- Lines up the bottom edge of a robot's tapered plastic cover with the metal skirt below it, and lets the skirt drop away for service.
- The skirt has a level lip, 2 thick, with a 6.4 mm hole. Datum: that hole's axis, on the lip's top.
- The cover's wall is 3 thick. It starts 1 mm above the lip, with its outer face 14 from the axis, and leans inward going up: by 9.3° at the front of the robot, by 21.9° at the rear.
- The foot stays on the cover for good; the lip comes off downward.
- Load: at most 50 N sideways, from a shove that shifts the braked robot.
- Two at the front and two at the rear: 160 a year.

Two wall angles would call for two parts. Here one block has both: its front end leans at 9.3° and its rear end at 21.9°. Each place uses the end that fits, so one part does for all four.

The block is 30 wide and 14 high, and is bonded to the cover's inside with 0.1 mm left for glue. That gives over 390 mm² of bond, so 50 N is about 0.1 MPa. Its flat underside rests on the lip.

A 6 mm peg, 5 long, drops into the 6.4 hole. The 0.2 mm all round takes up small errors in the cover, and a 1.5 mm chamfer leads the peg in. Sheared by 50 N, it sees under 2 MPa.

Nylon powder printing makes the odd angles and the peg in one piece without a tool.

CAD program (CadQuery, mm):

```python
"""Shell foot. One end leans like the shell's front wall, the other like its rear wall."""

import math
import cadquery as cq

BASE_L = 490
SEAM_Z = 170
SEAM = 1
WALL = 3
BOND = 0.2
PEG_IN = 14
PEG_D = 6
PEG_L = 5
SHELL_FOOT_W = 30
SHELL_FOOT_H = 14
DECK_Z, DECK_GAP = 420, 2  # top of the deck that closes the cover, and the gap between deck and cover
TOP_FRONT = -205
TOP_REAR = 147
SHELL_Z, SHELL_TOP = SEAM_Z + SEAM, DECK_Z - WALL - DECK_GAP
SHELL_H = SHELL_TOP - SHELL_Z
FRONT_SLOPE = (TOP_FRONT + BASE_L / 2) / SHELL_H
REAR_SLOPE = (BASE_L / 2 - TOP_REAR) / SHELL_H

front, rear = [[end * (PEG_IN - slope * (z - SEAM) - (WALL + BOND / 2) * math.hypot(1, slope)) for z in (0, SHELL_FOOT_H)] for end, slope in ((-1, FRONT_SLOPE), (1, REAR_SLOPE))]

peg = cq.Workplane("XY").circle(PEG_D / 2).extrude(-PEG_L).faces("<Z").edges().chamfer(1.5)
foot = (
    cq.Workplane("YZ")
    .polyline([(front[0], 0), (rear[0], 0), (rear[1], SHELL_FOOT_H), (front[1], SHELL_FOOT_H)])
    .close()
    .extrude(SHELL_FOOT_W / 2, both=True)
    .union(peg)
)

result = foot
```
